- Carries one side of a 16 g camera in a quadcopter, damps vibration, and holds the tilt by friction. The user sets the tilt by hand, from 0 to 40°.
- It sits in an 8 mm hole through a 6 mm metal plate.
- The camera's flat side is 0.8 mm from the plate's inner face.
- An M2 screw runs through the middle into the camera. A 5 mm washer under its head presses on the outer end.
- The camera's centre of mass is within 5 mm of the tilt axis, and turns reach 11 g.
- Dry, 0 to 40 °C.
- 6,000 a year.

Silicone keeps its softness from cold to hot and grips smooth metal. The shape is a flanged bush, moulded with the parting at the flange, so it needs no slides.

The body is 8.3 mm across, 0.3 mm over the hole, and stays in when the camera is out. A 0.4 mm chamfer starts it into the hole. It is 5 mm long, so its end lies 1 mm below the plate's outer face and the washer sinks in. The bore is 2.2 mm for the M2 screw.

The flange, 11 mm across and 1 mm thick, is squeezed into the 0.8 mm gap and does the holding. At 11 g the camera pulls with 1.7 N at 5 mm, or 9 N mm. With 5 N on each side, friction of 0.5 and a mean radius of 3.8 mm, two flanges hold 19 N mm. The real grip is to be tested.

The model, in CadQuery:

```python
"""Camera damper."""

import cadquery as cq

M2_CLEAR = 2.2
DAMPER_D = 8
DAMPER_GRIP = 0.3
DAMPER_L = 5
DAMPER_FLANGE_D = 11
DAMPER_FLANGE_T = 1

result = (
    cq.Workplane("XY")
    .circle((DAMPER_D + DAMPER_GRIP) / 2)
    .extrude(DAMPER_L)
    .faces(">Z")
    .edges()
    .chamfer(0.4)
    .union(cq.Workplane("XY").circle(DAMPER_FLANGE_D / 2).extrude(-DAMPER_FLANGE_T))
    .faces(">Z")
    .workplane()
    .hole(M2_CLEAR)
)
```
